A high-voltage transformer of about 6 kg stands on the sheet-metal deck of a furnace. It needs a foot that joins its core to the deck. Sizes are in mm from the transformer's middle.

- The core's underside is electrical steel, 114 along x and 60 along y. The joint to it is permanent.
- The deck has four M4 nuts at x ±48, y ±42. Screws go in from above, each with a toothed lock washer under its head.
- The coils stand out of the core at front and rear. They reach x ±36 and y ±47, and begin 22.7 above the core's underside.
- Air slots in the deck begin at y 57; the cabinet's side is at x -64.
- The core must be earthed through the foot, which carries 0.65 A.
- The machine may be laid on its side, front or back; the transformer's centre is 55 above the foot.
- 200 a year, in dry indoor air.

The nuts lie 12 outside the core's faces, so the foot is a plate that sticks out at front and rear. A flat one does: 114 x 100, as wide as the core, with 8 from the screws' axes to the edge and 7 left to the air slots.

Low-carbon steel DC01 welds readily to the core and carries the earth current. The plate is cut by laser and painted against rust after welding. Paint insulates, so the earth path rests on the toothed washers: they bite through it to the steel, and the screws lead the current into the deck's nuts. Plain washers must not take their place.

It is 1.9 thick. With the machine on its front or back, the weight pulls one pair of screws with 6 x 9.81 x 55 / 84 = 39 N. At the core's edge, 12 away, that bends a section of 114 x 1.9 at 39 x 12 / 69 = 7 MPa, so there is ample reserve for jolts in transport.

The four holes are 4.5. At x ±48 they stand 12 outside the coils, and a screwdriver comes straight down past them.

CAD program (build123d, mm):

```python
"""Transformer foot."""

from build123d import *

T_SEAT = 1.9
CLEAR = 4.5
TRANSFORMER_FOOT_L = 100
CORE_W = 114
TRANSFORMER_HOLES = [(x, y) for x in (-48, 48) for y in (-42, 42)]
CUT = Mode.SUBTRACT
BASE = (Align.CENTER, Align.CENTER, Align.MIN)


def boss(d, length, *places, mode=Mode.ADD):
    with Locations(*(places or [(0, 0, 0)])):
        Cylinder(d / 2, length, align=BASE, mode=mode)


def drill(d, depth, *places):
    boss(d, depth, *places, mode=CUT)


def pad(w, h, r, length, *places, mode=Mode.ADD):
    """A rounded rectangle, extruded from each place."""
    with BuildSketch(*[Plane(Location(p)) for p in places or [(0, 0, 0)]]) as sketch:
        RectangleRounded(w, h, r)
    extrude(sketch.sketch, length, mode=mode)


with BuildPart() as foot:
    pad(CORE_W, TRANSFORMER_FOOT_L, 5, T_SEAT)
    drill(CLEAR, T_SEAT, *TRANSFORMER_HOLES)

result = foot.part
```
